This piece closes the rear of a servo motor's frame, carries the rear bearing, and gives the encoder its seat. We need 6,000 a year.

Measure from the frame's rear face, z to the rear.

- Frame: register 92 H7, 3.5 mm deep. Outline a cross 101 mm over arms 64 mm wide, with 10 mm corner scoops. M4 threads at (45, 23), (-45, ±26) and (45, -26).
- Bearing 6202: 35 mm outside, from z = -12 to -1. It must slide. A wave washer behind it, 1.7 mm high as fitted, gives 60 N. Radial load is 72 N.
- Encoder base: face at z = 5, spigot 19.98 mm by 2.5 mm, two M3 screws at radius 26, at 120 and 300 degrees. The base is 62 mm across.
- Encoder cover: bore 76 H8, foot at z = 5, M3 screws at (22, 42.5), (-25, ±42.5) and (25, -42.5). This joint must keep out splashes.
- Leads run inside the frame from radius 31 outward.

Bearing, encoder and cover all need to be true to the frame, so one casting carries their seats. It is A380, die-cast and then turned on both sides.

The plate is 5 mm thick and follows the frame's outline. A spigot of 91.94 mm, 3 mm high, centres it. The bearing sits in a hub 43 mm across and 14 mm long, which leaves a 4 mm wall and keeps clear of the leads. The seat is 35 H7, so the outer ring can slide, and its floor at z = 0.7 gives the washer its 1.7 mm.

A 20 H7 hole through the floor takes the encoder base. Round it stands a ring of 75.94 mm, 5 mm high, for the cover. Its groove is 73.6 mm across, so a 1.5 mm O-ring has 1.2 mm of depth and is squeezed by 20%.

The M4 holes follow the frame's uneven pattern, so the bracket fits one way only. The M3 threads go right through the plate.

CAD program (CadQuery, mm):

```python
"""Rear bracket."""

import math
import cadquery as cq

HOUSING_L = 51
SCOOP_R = 10
STOCK, ROOT_R = 0.5, 0.8  # on cast faces that are turned, and in cast inside corners
REGISTER_D = 92
SPIGOT_H = 3
SPIGOT_PLAY = 0.06
LEAD_IN = 0.5
M4_CLEAR = 4.5
FRAME, FRAME_ARM, FRAME_L = 101, 64, 110
BRACKET_AT, BRACKET_T = HOUSING_L + FRAME_L, 5
REAR_HUB_D, REAR_HUB_H, BRACKET_SPIGOT_BORE, BRACKET_SCREW_PITCH = 43, 14, 86, (90, 52)
CAP_SCREW_PITCH = (50, 85)
ODD_SCREW = 3  # one screw of the bracket and one of the cover stand so far off their patterns: each fits one way round
CAP_SEAT_D, CAP_SEAT_H, CAP_SEAT_BORE = 76, 5, 68
O_GROOVE_D = 73.6
O_GROOVE_W = 2
O_GROOVE_Z = 1.5
REAR_BEARING, REAR_BEARING_AT = (15, 35, 11, 21.4, 6), 149
WAVE_WASHER_HIGH = 1.7
BASE_D = 62
BASE_SPIGOT_D = 20
BASE_SCREW_CIRCLE = 52
BASE_SLOT_ANGLES = (120, 300)


def polar(radius, degrees):
    return radius * math.cos(math.radians(degrees)), radius * math.sin(math.radians(degrees))


def corners_of(pitch):
    return [(sx * pitch[0] / 2, sy * pitch[1] / 2) for sx, sy in ((1, 1), (-1, 1), (-1, -1), (1, -1))]


BRACKET_SCREWS = [(BRACKET_SCREW_PITCH[0] / 2, BRACKET_SCREW_PITCH[1] / 2 - ODD_SCREW), *corners_of(BRACKET_SCREW_PITCH)[1:]]
CAP_SCREWS = [(CAP_SCREW_PITCH[0] / 2 - ODD_SCREW, CAP_SCREW_PITCH[1] / 2), *corners_of(CAP_SCREW_PITCH)[1:]]
BASE_SCREWS = [polar(BASE_SCREW_CIRCLE / 2, angle) for angle in BASE_SLOT_ANGLES]


def turned(points):
    """Revolves corners (radius, z) about z."""
    return cq.Workplane("XZ").polyline(points).close().revolve(360, (0, 0, 0), (0, 1, 0))


def roots(part, *levels):
    """The circles where rings and bosses stand on the faces at these heights."""
    return part.edges("%CIRCLE").filter(lambda e: e.IsClosed() and any(abs(e.Center().z - z) < 1e-4 for z in levels))


def cross_outline(workplane, across, arm, edge):
    """The body's outline: a square whose corners are scooped out for the mounting bolts."""
    a, b = across / 2, arm / 2
    outline = workplane.moveTo(a, edge - b)
    for c, s in ((1, 0), (0, 1), (-1, 0), (0, -1)):
        for (x1, y1), (x2, y2) in (
            ((a, b - edge), (a - edge, b)),
            ((b + SCOOP_R, b), (b, b + SCOOP_R)),
            ((b, a - edge), (b - edge, a)),
        ):
            outline = outline.lineTo(x1 * c - y1 * s, x1 * s + y1 * c)
            outline = outline.tangentArcPoint((x2 * c - y2 * s, x2 * s + y2 * c), relative=False)
    return outline.close()


REAR_FLOOR = REAR_BEARING_AT + REAR_BEARING[2] + WAVE_WASHER_HIGH - BRACKET_AT


def rear_bracket_casting():
    back, top, hub_r = BRACKET_T + STOCK, BRACKET_T + CAP_SEAT_H, REAR_HUB_D / 2 + 0.5
    casting = cross_outline(cq.Workplane("XY", origin=(0, 0, -STOCK)), FRAME, FRAME_ARM, 1).extrude(back + STOCK, taper=2)
    casting = casting.union(turned([(BRACKET_SPIGOT_BORE / 2 - 0.3, 0), (BRACKET_SPIGOT_BORE / 2, -SPIGOT_H),
                                    (REGISTER_D / 2 + STOCK, -SPIGOT_H), (REGISTER_D / 2 + STOCK + 0.2, 0)]))
    casting = casting.union(turned([(CAP_SEAT_BORE / 2 - 0.4, BRACKET_T), (CAP_SEAT_D / 2 + STOCK + 0.3, BRACKET_T),
                                    (CAP_SEAT_D / 2 + STOCK, top), (CAP_SEAT_BORE / 2, top)]))
    casting = roots(casting, -STOCK, back).fillet(ROOT_R)
    casting = casting.union(turned([(0, 0), (hub_r, 0), (hub_r, -STOCK), (REAR_HUB_D / 2, -REAR_HUB_H), (0, -REAR_HUB_H)]))
    return roots(casting, -STOCK).filter(lambda e: abs(e.radius() - hub_r) < 1e-3).fillet(1.5)


far, spigot_r, cap_r, top = FRAME, (REGISTER_D - SPIGOT_PLAY) / 2, (CAP_SEAT_D - SPIGOT_PLAY) / 2, BRACKET_T + CAP_SEAT_H
seat_r, hole_r, groove = REAR_BEARING[1] / 2, BASE_SPIGOT_D / 2, BRACKET_T + O_GROOVE_Z
bracket = rear_bracket_casting()
# Turned: joint face and spigot, the cover's seat with its O-ring groove, bearing seat and encoder seat
bracket = bracket.cut(turned([(far, 0), (spigot_r, 0), (spigot_r, LEAD_IN - SPIGOT_H), (spigot_r - LEAD_IN, -SPIGOT_H), (far, -SPIGOT_H)]))
bracket = bracket.cut(turned([
    (far, BRACKET_T), (cap_r, BRACKET_T), (cap_r, groove), (O_GROOVE_D / 2, groove), (O_GROOVE_D / 2, groove + O_GROOVE_W), (cap_r, groove + O_GROOVE_W),
    (cap_r, top - LEAD_IN), (cap_r - LEAD_IN, top), (far, top)]))
bracket = bracket.cut(turned([
    (0, -REAR_HUB_H), (seat_r + LEAD_IN, -REAR_HUB_H), (seat_r, LEAD_IN - REAR_HUB_H), (seat_r, REAR_FLOOR), (hole_r, REAR_FLOOR), (hole_r, BRACKET_T - LEAD_IN),
    (hole_r + LEAD_IN, BRACKET_T), (BASE_D / 2 + 1, BRACKET_T), (BASE_D / 2 + 1, top), (0, top)]))

screw_face = cq.Workplane("XY", origin=(0, 0, BRACKET_T))
bracket = bracket.cut(screw_face.pushPoints(BRACKET_SCREWS).circle(M4_CLEAR / 2).extrude(-BRACKET_T - STOCK))
bracket = bracket.cut(screw_face.pushPoints(CAP_SCREWS + BASE_SCREWS).circle(1.5).extrude(-BRACKET_T - STOCK))  # M3

result = bracket
```
